This part joins a hub motor's stator core to its fixed shaft, carries two circuit boards and lets wires through. Heights are from the core's middle; angles from the shaft's key.

- Shaft: seat 20.04, a round-ended key 6 wide and 18 long, from -16 to 2, standing up to radius 12.5, a collar 24 across from height 4 up, a circlip at -18.
- Steel core: bore 58, from -14 to 14, with an inward tab 4 wide and 1.5 high at 0°. It is pressed on from above.
- Core's insulators: one on each end, fitted after the core, the lower one from below over this part. Bore 62.4, with an inward tab 4 wide that reaches radius 27.5 at 0°.
- Upper board: underside at 21, two M3 screws at radius 26, at 140° and 220°.
- Lower board: face at -20, two M3 screws at radius 21, at 120° and 240°.
- Four wire splices, 5 across and 14 long, must lie inside, and a four-core lead must pass through.
- Torque 12 N m; up to 115 °C.
- 1,000 a year.

Wires need openings along the whole length, and an extrusion gives these without milling. I take a 6063-T6 profile with three spokes 7 wide, saw it, and turn the fits. One spoke lies at 0°, so the keyway is cut into solid metal; the other two carry the lower board's screws.

The outer seat is 58.08, a press fit. Aluminium grows more than the steel around it, so heat tightens the joint. A flange of radius 31 stops the core at -14. The groove for the core's tab is 4.2 wide.

Above height 4 the inside is turned out to radius 22.5, which clears the shaft's collar and makes room for wires. The rim is milled down to 16 except at two posts, which rise to 21 under the upper board. Below, lands 2 mm high, on the spokes and at the feet of the posts, keep the lower board off the rest. Key pressure is 1,200 N on 30 mm², 40 MPa, which this alloy bears.

The part in FreeCAD (millimetres):

```python
"""Stator carrier. A three-spoke extrusion, turned for the core and recessed for the wires."""

import math
import FreeCAD as App
import Part
from FreeCAD import Vector

DRILL_POINT = 140
EDGE, LEAD_IN = 0.3, 0.5
BEARING_Z = 25
SEAT_D = 20
COLLAR_Z = 4
KEY_W = 6
HUB_KEY_DEPTH = 2.8
SHEETS = 56
SHEET_T = 0.5
CORE_BORE = 58
TAB_W, TAB_H = 4, 1.5
CORE_HALF = SHEETS * SHEET_T / 2
LEAD_ANGLE = 180
CARRIER_Z, SEAT_END, CARRIER_END, CARRIER_PRESS, STOP_R, RECESS_R = -18, 15, 16, 0.08, 31, 22.5
LAND_Z, LAND_IN, LAND_OUT = -20, 17.5, 24
POST_R, POST_ANGLE, POST_D, POST_BLEND, NOTCH_W = 26, 40, 8, 1, 10
SPOKES, SPOKE_W, NAVE_R, FELLOE_R, SPOKE_BLEND, TAB_PLAY = 3, 7, 15.5, 24.5, 2.55, 0.1
BOARD_SCREW_R, BOARD_SCREW_D, BOARD_TAP_DEPTH, BOARD_TAP_DRILL, BOARD_DRILL_DEPTH = 21, 3, 6, 2.5, 8
GUARD_H = 6.5
BOARD_GAP = 0.5
BOARD_Z = CORE_HALF + GUARD_H + BOARD_GAP
POST_ANGLES = (LEAD_ANGLE - POST_ANGLE, LEAD_ANGLE + POST_ANGLE)
BOARD_SCREW_ANGLES = (LEAD_ANGLE - 180 / SPOKES, LEAD_ANGLE + 180 / SPOKES)

ORIGIN, AXIS = Vector(0, 0, 0), Vector(0, 0, 1)


def polar(r, angle, z=0):
    return Vector(r * math.cos(math.radians(angle)), r * math.sin(math.radians(angle)), z)


def toward(centre, target, distance):
    return centre + (target - centre).normalize() * distance


def meet(a, ra, b, rb):
    """Where the circles about a and b cross, on the left of the way from a to b."""
    d = a.distanceToPoint(b)
    u = (b - a).normalize()
    along = (ra**2 - rb**2 + d**2) / (2 * d)
    return a + u * along + Vector(-u.y, u.x, 0) * math.sqrt(ra**2 - along**2)


def arc(centre, start, end):
    """The shorter arc about the centre."""
    middle = toward(centre, start + end - centre, start.distanceToPoint(centre))
    return Part.Arc(start, middle, end).toShape()


def bay(inner, outer, count, rib, corner, post=None):
    """The opening between two radial ribs, the first on +x; a post at each end may stand in it."""
    y = rib / 2 + corner
    low = Vector(math.sqrt((inner + corner) ** 2 - y**2), y, 0)
    high = Vector(math.sqrt((outer - corner) ** 2 - y**2), y, 0)
    rib_in, rib_out = Vector(low.x, rib / 2, 0), Vector(high.x, rib / 2, 0)
    start = toward(ORIGIN, low, inner)
    side = [arc(low, start, rib_in), Part.LineSegment(rib_in, rib_out).toShape()]
    if post is None:
        end = toward(ORIGIN, high, outer)
        side.append(arc(high, rib_out, end))
    else:
        r = POST_D / 2
        blend_1 = meet(post, r + POST_BLEND, high, corner - POST_BLEND)
        blend_2 = meet(ORIGIN, outer - POST_BLEND, post, r + POST_BLEND)
        p1, p2 = toward(high, blend_1, corner), toward(post, blend_1, r)
        p3, end = toward(post, blend_2, r), toward(ORIGIN, blend_2, outer)
        side += [arc(high, rib_out, p1), arc(blend_1, p1, p2), arc(post, p2, p3), arc(blend_2, p3, end)]

    # the other half, across the middle of the bay
    normal = polar(1, 180 / count + 90)
    start_2 = start - normal * (2 * start.dot(normal))
    end_2 = end - normal * (2 * end.dot(normal))
    other_side = [e.mirror(ORIGIN, normal) for e in reversed(side)]
    return Part.Face(Part.Wire(side + [arc(ORIGIN, end, end_2)] + other_side + [arc(ORIGIN, start_2, start)]))


def turned(points):
    """Revolve a profile of (radius, z) points about Z."""
    points = [Vector(x, 0, z) for x, z in points]
    return Part.Face(Part.makePolygon(points + points[:1])).revolve(ORIGIN, AXIS, 360)


def point_length(d):
    return d / 2 / math.tan(math.radians(DRILL_POINT / 2))


def tapped_hole(d, depth, drill, drill_depth):
    """A blind tapped hole, from z = 0 down."""
    return turned([(0, 0), (0, -drill_depth - point_length(drill)), (drill / 2, -drill_depth), (drill / 2, -depth), (d / 2, -depth), (d / 2, 0)])


def carrier_windows():
    """The openings between the spokes; the bosses under the upper board's posts stand in one of them."""
    post = polar(POST_R, POST_ANGLES[0] - BOARD_SCREW_ANGLES[0])
    plain = bay(NAVE_R, FELLOE_R, SPOKES, SPOKE_W, SPOKE_BLEND)
    lead = bay(NAVE_R, FELLOE_R, SPOKES, SPOKE_W, SPOKE_BLEND, post)
    return [plain,
            lead.rotated(ORIGIN, AXIS, BOARD_SCREW_ANGLES[0]),
            plain.rotated(ORIGIN, AXIS, BOARD_SCREW_ANGLES[1])]


def carrier_outline():
    """From the posts' tops to the lands under the lower board. The seat is 1 longer than the core."""
    seat = (CORE_BORE + CARRIER_PRESS) / 2
    return [(seat - LEAD_IN, BOARD_Z), (seat - LEAD_IN, CARRIER_END), (seat, SEAT_END), (seat, -CORE_HALF), (STOP_R, -CORE_HALF), (STOP_R, CARRIER_Z + EDGE), (STOP_R - EDGE, CARRIER_Z),
            (LAND_OUT, CARRIER_Z), (LAND_OUT, LAND_Z)]


def carrier_bore():
    bore = SEAT_D / 2
    return [(RECESS_R, BOARD_Z), (RECESS_R, COLLAR_Z), (bore + LEAD_IN, COLLAR_Z), (bore, COLLAR_Z - LEAD_IN), (bore, CARRIER_Z), (LAND_IN, CARRIER_Z), (LAND_IN, LAND_Z)]


def carrier_notches():
    """The two arcs along which the felloe is cut down, so that only the posts stand."""
    clear = math.degrees((POST_D + NOTCH_W) / 2 / POST_R)
    return [(POST_ANGLES[0] + clear, POST_ANGLES[1] - clear), (POST_ANGLES[1] + clear - 360, POST_ANGLES[0] - clear)]


def arc_slot(r, start, end, width):
    """A slot along an arc about the origin, with round ends."""
    inner, outer, middle = r - width / 2, r + width / 2, (start + end) / 2
    return Part.Face(Part.Wire([
        Part.Arc(polar(inner, start), polar(inner, middle), polar(inner, end)).toShape(),
        Part.Arc(polar(inner, end), polar(r, end) + polar(width / 2, end + 90), polar(outer, end)).toShape(),
        Part.Arc(polar(outer, end), polar(outer, middle), polar(outer, start)).toShape(),
        Part.Arc(polar(outer, start), polar(r, start) + polar(width / 2, start - 90), polar(inner, start)).toShape(),
    ]))


hole = tapped_hole(BOARD_SCREW_D, BOARD_TAP_DEPTH, BOARD_TAP_DRILL, BOARD_DRILL_DEPTH)
carrier = turned(carrier_bore() + carrier_outline()[::-1])

for window in carrier_windows():
    carrier = carrier.cut(window.translated(Vector(0, 0, -BEARING_Z)).extrude(Vector(0, 0, 2 * BEARING_Z)))
carrier = carrier.cut(Part.makeBox(SEAT_D / 2 + HUB_KEY_DEPTH, KEY_W, 2 * BEARING_Z, Vector(0, -KEY_W / 2, -BEARING_Z)))
tab_w = TAB_W + 2 * TAB_PLAY
carrier = carrier.cut(Part.makeBox(2 * TAB_W, tab_w, 2 * BEARING_Z, Vector(CORE_BORE / 2 - TAB_H - EDGE, -tab_w / 2, -BEARING_Z)))

for start, end in carrier_notches():
    notch = arc_slot(POST_R, start, end, NOTCH_W).translated(Vector(0, 0, CARRIER_END))
    carrier = carrier.cut(notch.extrude(Vector(0, 0, BOARD_Z)))

for a in BOARD_SCREW_ANGLES:
    carrier = carrier.cut(hole.rotated(ORIGIN, Vector(1, 0, 0), 180).translated(polar(BOARD_SCREW_R, a, LAND_Z)))
for a in POST_ANGLES:
    carrier = carrier.cut(hole.translated(polar(POST_R, a, BOARD_Z)))

result = carrier.removeSplitter()
Part.show(result)
```
